Two tail panels of an aircraft meet at a ridge, each sloping down at 39°. They hinge there for packing and are locked for flight. Design the piece that closes the right panel's upper end.

Datum: x down the panel from the ridge, y back from the leading edge, z out of the upper face from the mid-plane, mm.
- Panel: symmetrical section, 298 chord, 10% thick; 0.9 plastic skins begin at x 16; rear web at y 222. The upper skin is laid on after this piece, and has 8.5 holes round the hinge screws at x 40 and a 5.5 hole for the lock screw.
- Spar: tube 16 diameter at y 54, starting at x 12.
- Two hinge leaves at y 38 and 190, each with screws at x 6 and 40. Their undersides lie at z 13.2.
- Lock: a metal strap 12 wide and 2.5 thick crosses the ridge at y 114, its top at z 5.5. An M5 screw comes down to it at x 32.
- About 150 N passes across the ridge.
- 120 a year.

This piece has to be an aerofoil, a spar socket and a hinge mount at once, and light, since it sits at the very tail. Sintered nylon makes the hollow shape in one piece, and 120 a year would not repay a mould.

Outside the skins it carries on the panel's contour and is cut at 39°, so the two caps meet with a small gap. A plug reaches inside the skins to x 45 and is bonded to them. The hollow is open at the plug's end, which lets the powder out.

The loads come in at points, so material stays there: a 2 mm rib under each hinge leaf, a sleeve of about 2 mm round the spar, and a 12 mm post above the strap for the lock screw to clamp through. Four 7.8 mm bosses bring the hinge seats to z 13.2, though the contour falls away toward the rear. A 12.6 mm slot lets the strap in.

CAD program (CadQuery, mm):

```python
"""Right apex cap. Drawn as the left one and mirrored, so that x is negative down the panel in the result."""

import math
import cadquery as cq

BOND = 0.1  # glue line
PLY = 4  # frames, ribs and webs
CLEAR = {2.2: 2.5, 2.5: 2.9, 2.9: 3.2, 3: 3.4, 4: 4.5, 5: 5.5, 6: 6.6, 8: 8.5}  # holes that screws pass
PILOT = {2.2: 1.7, 2.9: 2.3}  # holes for tapping screws
TAIL_SLOPE, TAIL_CHORD, TAIL_THICK, TAIL_WALL = 39, 298, 0.1, 0.9
TAIL_SKIN = (16, 604)
TAIL_SPAR_Y = 54
TAIL_SPAR_D = 16
TAIL_HINGE_Y = 232
TAIL_WEB_GAP = 6
APEX_HINGES = (38, 190)
LEAF_Z = (13.2, 17.2)
LEAF_SCREWS = (6, 40)
TAIL_LOCK = (32, 114)  # the ring screws between the hinges
APEX_STRAP = (12, 2.5, 38)
STRAP_Z = 5.5
PLUG_WALL = 1


def block(x0, x1, y0, y1, z0, z1):
    """A block between six faces."""
    return cq.Workplane(origin=(x0, y0, z0)).box(x1 - x0, y1 - y0, z1 - z0, centered=False)


def rod(x0, x1, d):
    """A round bar, or a hole, along the spar from x0 to x1."""
    return cq.Workplane("YZ", origin=(x0, TAIL_SPAR_Y, 0)).circle(d / 2).extrude(x1 - x0)


def boss(seats, d, top, bottom):
    """Round bosses, or holes, along the z of each seat."""
    return cq.Workplane(origin=(0, 0, bottom)).pushPoints(seats).circle(d / 2).extrude(top - bottom)


def aerofoil(s, thick):
    """Height of the skin over the chord line at s * s of the chord: above for s > 0, below for s < 0."""
    x = s * s
    half = 5 * thick * (0.2969 * abs(s) - 0.126 * x - 0.3516 * x**2 + 0.2843 * x**3 - 0.1015 * x**4)
    return math.copysign(half, s)


def foil_points(chord, thick, inset, reach=1):
    """Round a section in the yz plane, from below to above, with its leading edge at the origin."""
    def skin(s):
        return cq.Vector(chord * s * s, chord * aerofoil(s, thick))

    points = []
    for k in range(-14, 15):
        s = k / 14 * reach
        way = (skin(s + 1e-4) - skin(s - 1e-4)).normalized()
        point = skin(s) + cq.Vector(way.y, -way.x) * inset
        points.append((point.x, point.y))
    return points


def tail_body(x0, x1, inset=0):
    """The tail panel's section from x0 to x1. An inset one stops short of the trailing edge."""
    points = foil_points(TAIL_CHORD, TAIL_THICK, inset, 0.92 if inset else 1)
    return (
        cq.Workplane("YZ", origin=(x0, 0, 0))
        .spline(points, parameters=list(range(len(points))))
        .close()
        .extrude(x1 - x0)
    )


def beyond_mitre(gap=0):
    """All that lies more than gap inside the mitre between the two panels."""
    normal = (1, 0, math.tan(math.radians(TAIL_SLOPE)))
    return (
        cq.Workplane(cq.Plane((0.4, 0, 0), (0, 1, 0), normal))
        .workplane(offset=gap)
        .rect(600, 200)
        .extrude(100)
    )


LEAF_SEATS = [(x, y) for y in APEX_HINGES for x in LEAF_SCREWS]
LEAF_TOP = LEAF_Z[0]
TAIL_WEB_Y = TAIL_HINGE_Y - TAIL_WEB_GAP - PLY
TAIL_SPAR = (12, 613)


def make_left_apex_cap():
    """Hollow, with a rib under each hinge leaf and a sleeve round the spar."""
    width, thickness, _ = APEX_STRAP
    plug_end = LEAF_SCREWS[1] + 5

    # what fills the end of the tail panel inside its skins
    plug = tail_body(TAIL_SKIN[0] - 1, plug_end, TAIL_WALL + BOND).intersect(
        block(TAIL_SKIN[0] - 1, plug_end, 0, TAIL_WEB_Y - BOND, -30, 30)
    )

    # the room inside, less ribs, sleeve and screw bosses
    room = tail_body(-19, 50, TAIL_WALL + BOND + PLUG_WALL).intersect(
        block(-19, 50, 5, TAIL_WEB_Y - 1.6, -30, 30)
    )
    for y in APEX_HINGES:
        room = room.cut(block(-20, 51, y - 1, y + 1, -30, 30))
    room = (
        room.intersect(beyond_mitre(1.5))
        .cut(rod(TAIL_SPAR[0] - 2, 60, TAIL_SPAR_D + 4))
        .cut(block(TAIL_SPAR[0] - 2, 60, TAIL_SPAR_Y - 1, TAIL_SPAR_Y + 1, -20, 20))
        .cut(boss([TAIL_LOCK], 12, 20, STRAP_Z))
        .cut(boss(LEAF_SEATS, 7.8, LEAF_TOP, LEAF_TOP - 13))
    )

    strap_slot = block(
        -19, 10,
        TAIL_LOCK[1] - width / 2 - 0.3, TAIL_LOCK[1] + width / 2 + 0.3,
        STRAP_Z - thickness - 2, STRAP_Z + 0.2,
    )
    return (
        tail_body(-19, TAIL_SKIN[0] - 0.4)
        .intersect(block(-20, TAIL_SKIN[0] + 1, -5, TAIL_HINGE_Y - TAIL_WEB_GAP, -30, 30))
        .union(plug)
        .cut(room)
        .intersect(beyond_mitre())
        .cut(strap_slot)
        .cut(boss([TAIL_LOCK], CLEAR[5], 20, 0))
        .union(boss(LEAF_SEATS, 7.8, LEAF_TOP, LEAF_TOP - 6))
        .cut(boss(LEAF_SEATS, PILOT[2.9], LEAF_TOP, LEAF_TOP - 11))
        .cut(rod(TAIL_SPAR[0], 60, TAIL_SPAR_D + 2 * BOND))
    )


piece = make_left_apex_cap()

result = piece.mirror("YZ")
```
